Two magnets in a gripper stand side by side with opposite poles. This part carries them, closes their field at the back and joins them to the air piston. Datum: the magnets' rear faces.

- Magnets: two half rings forming a ring 23.4 mm outside, 3 mm bore, 12 mm long, outer edges rounded by 0.8 mm at both ends. They are bonded on.
- Two bearing rings, 23.5 mm bore and 11.7 mm apart, carry the pack over a 20 mm stroke. It must always be in at least one.
- Piston: flat stem end, 18 mm across, with a bore 8 mm wide and 6.5 mm deep; an O-ring, 7.5 x 1.5, seals in a 10.4 mm gland at its mouth. A shim 9 x 15 lies between. An M4 screw comes through the bore's floor and reaches about 5 mm into this part.
- Pull up to 131 N; damp air.
- 3,000 a year.

The field asks for soft steel and the thread for one that cuts well, so I use free-cutting 11SMnPb30, nickel plated against damp air.

The disc has the magnets' own diameter, 23.4 mm, because it also runs in the bearings. The magnets alone offer 10.4 mm of straight length, less than the 11.7 mm between the rings. With 4 mm of yoke behind them the pack bridges that gap. Its rear edge is tapered to lead it into the ring.

In front, a pin of 2.9 x 2 mm locates the two halves, but leaves them 0.05 mm of play to each side. That is all the clearance the pack has in its bearings, so a ring jig must bring the rims of magnets and disc in line while the bond sets. Behind, a pilot of 7.95 x 6 mm centres the yoke in the piston and gives the O-ring its sealing surface. The M4 thread starts at the pilot's end and is 7 mm deep. At 131 N the screw sees about 15 MPa.

Pin, disc and pilot share one axis, so the part is turned from bar.

The part in build123d (millimetres):

```python
"""Yoke."""

from math import radians, tan
from build123d import *

LEAD = 0.3  # chamfer of the pin's tip and the disc's front edge
DRILL_POINT = 140
M4_D = 4
M4_CORE = 3.3
BORE_LEAD, LEAD_ANGLE = 0.6, 30  # tapers at the rear of disc and pilot: length, and angle to the axis
MAGNET_D = 23.4
YOKE_L = 4
PILOT_D, PILOT_L = 7.95, 6
PIN_D, PIN_L = 2.9, 2
YOKE_MOUTH, YOKE_THREAD_L, YOKE_DRILL_L = 4.4, 7, 8.2
LEAD_SLOPE = tan(radians(LEAD_ANGLE))
REAR = (0, 0, 1)


def revolved(points):
    """A solid of revolution about z, from the corners (radius, z) of its half section."""
    with BuildPart() as part:
        with BuildSketch(Plane.XZ):
            with BuildLine():
                Polyline(*points, close=True)
            make_face()
        revolve(axis=Axis.Z)
    return part.part


def point_length(d, angle=DRILL_POINT):
    return d / 2 / tan(radians(angle / 2))


def hole(at, out, d, depth, mouth=0, step=None, flat=False):
    """The room of a hole in the face that looks along out: countersunk to mouth, and tapped, reamed or counterbored to step = (diameter, length)."""
    top = step[0] if step else d
    points = [(0, 0)] + ([(mouth / 2, 0), (top / 2, (top - mouth) / 2)] if mouth else [(top / 2, 0)])
    if step:
        points += [(top / 2, -step[1]), (d / 2, -step[1])]
    points += [(d / 2, -depth), (0, -depth - (0 if flat else point_length(d)))]
    return Plane(origin=at, z_dir=out).location * revolved(points)


r, pin, pilot, end = MAGNET_D / 2, PIN_D / 2, PILOT_D / 2, YOKE_L + PILOT_L
with BuildPart() as yoke:
    # The pin in front locates the magnets; the pilot behind centres the yoke in the piston
    add(revolved([(0, -PIN_L), (pin - LEAD, -PIN_L), (pin, LEAD - PIN_L), (pin, 0), (r - LEAD, 0), (r, LEAD),
                  (r, YOKE_L - BORE_LEAD), (r - BORE_LEAD * LEAD_SLOPE, YOKE_L), (pilot, YOKE_L), (pilot, end - BORE_LEAD),
                  (pilot - BORE_LEAD * LEAD_SLOPE, end), (0, end)]))
    add(hole((0, 0, end), REAR, M4_CORE, YOKE_DRILL_L, YOKE_MOUTH, (M4_D, YOKE_THREAD_L)), mode=Mode.SUBTRACT)

result = yoke.part
```
